- Job: ties a bowl stand and a rail post together and stands on three runners on a table.
- Datum: bowl axis, x along the rail, y to the back, in mm.
- On top: four 30 x 30 legs at (±95, ±95); a 30 x 60 post with cores at (171, 143) and (171, 173). All cores are tapped M8.
- Post bracket on top: two M6 screws at (118, 143) and (118, 173).
- Below: 30 mm slotted runners along y, centred on x = -222, 95 and 171. M6 slot nuts at (-222, 60), (-222, 215), (95, -10), (95, 215), (171, 200) and (171, 240). The last runner starts at y = -105.
- Four M6 table bolts, clear of the runners.
- A way down near the front right corner for a 220 V lead with a 14 x 10 plug.
- Loads: 190 N on the legs; about 45 N m from the post.
- Table area 550 x 480; a two-person lift, so keep it light.
- 100 a year, indoors.

The plate has to span the runner at x = -222 and the post at x = 171, so it measures 476 x 410 mm. In 6061 aluminium, 12 mm thick, it weighs 6.3 kg; steel would weigh 18 kg. It is milled flat stock with holes from both faces.

Runners pass directly under the post and two of the legs. The M8 heads are therefore sunk 5 mm from below, which leaves 7 mm of plate under each head. The M6 runner screws are sunk 6.5 mm from above and finish below the surface. The bracket's two M6 threads use the full 12 mm, twice their diameter.

The table holes are 6.6 mm, 357 x 366 mm apart. Each lies 5 mm from a runner's side, so tightening hardly bends the plate. The right pair keeps to the runner at x = 95 for this. Further out, at x = 142, the front hole would lie in front of the last runner and 32 mm from the side of the one at x = 95, with only 2.6 mm of wall to the cable hole, and its bolt would pull the corner down. A 25 mm hole at (160, -124) passes the plug, 17 mm across its corners, and stays clear of the runner that starts at y = -105. Sharp rims could cut the 220 V lead as the feeder shakes, so both are rounded to 1 mm.

The part in CadQuery (millimetres):

```python
"""Baseplate."""

import cadquery as cq

CLEARANCE = {3: 3.4, 4: 4.5, 5: 5.5, 6: 6.6, 8: 9}
RECESS = {3: 6, 4: 8, 5: 10, 6: 11, 8: 15}
PROFILE = 30
BASE_X, BASE_T = (-288, 188), 12
BASE_Y = (-150, 260)
CABLE_HOLE, CABLE_HOLE_AT, CABLE_HOLE_ROUND = 25, (160, -124), 1
TABLE_HOLES = [(x, y) for x in (-242, 115) for y in (-128, 238)]  # each 5 from a runner's side
RUNNERS = [(-222, BASE_Y[0]), (95, BASE_Y[0] - 10)]  # front ends
POST_AT = (171, 158)
RUNNER_SCREWS = [(RUNNERS[0][0], 60), (RUNNERS[0][0], 215), (RUNNERS[1][0], -10), (RUNNERS[1][0], 215)]
POST_RUNNER_SCREWS = [(POST_AT[0], y) for y in (200, 240)]
M6_SINK, M8_SINK = 6.5, 5
PLATFORM = 220
LEGS = [(sx * (PLATFORM - PROFILE) / 2, sy * (PLATFORM - PROFILE) / 2) for sx in (-1, 1) for sy in (-1, 1)]
POST_CORES = [(POST_AT[0], POST_AT[1] + s * PROFILE / 2) for s in (-1, 1)]
GUSSET_HOLE = 38


def gusset_holes(x, y):
    return [(x - GUSSET_HOLE, y + s * PROFILE / 2) for s in (-1, 1)]


LOW_GUSSET = (POST_AT[0] - PROFILE / 2, POST_AT[1])

bottom = cq.Workplane("XY")
top = cq.Workplane("XY", origin=(0, 0, BASE_T))

plate = (
    cq.Workplane("XY", origin=(BASE_X[0], BASE_Y[0], 0))
    .box(BASE_X[1] - BASE_X[0], BASE_Y[1] - BASE_Y[0], BASE_T, centered=False)
    .copyWorkplane(top)
    .pushPoints([CABLE_HOLE_AT])
    .hole(CABLE_HOLE)
    .edges("%CIRCLE")
    .fillet(CABLE_HOLE_ROUND)  # both rims, before other holes are drilled; they must not cut the lead
)
plate = plate.copyWorkplane(top).pushPoints(TABLE_HOLES).hole(CLEARANCE[6])
plate = (
    plate.copyWorkplane(top)
    .pushPoints(RUNNER_SCREWS + POST_RUNNER_SCREWS)
    .cboreHole(CLEARANCE[6], RECESS[6], M6_SINK)
)
plate = plate.copyWorkplane(top).pushPoints(gusset_holes(*LOW_GUSSET)).hole(6)

# M8 screws, heads sunk from below
plate = plate.copyWorkplane(top).pushPoints(LEGS + POST_CORES).hole(CLEARANCE[8])
plate = (
    plate.copyWorkplane(bottom)
    .pushPoints(LEGS + POST_CORES)
    .circle(RECESS[8] / 2)
    .cutBlind(M8_SINK)
)

result = plate
```
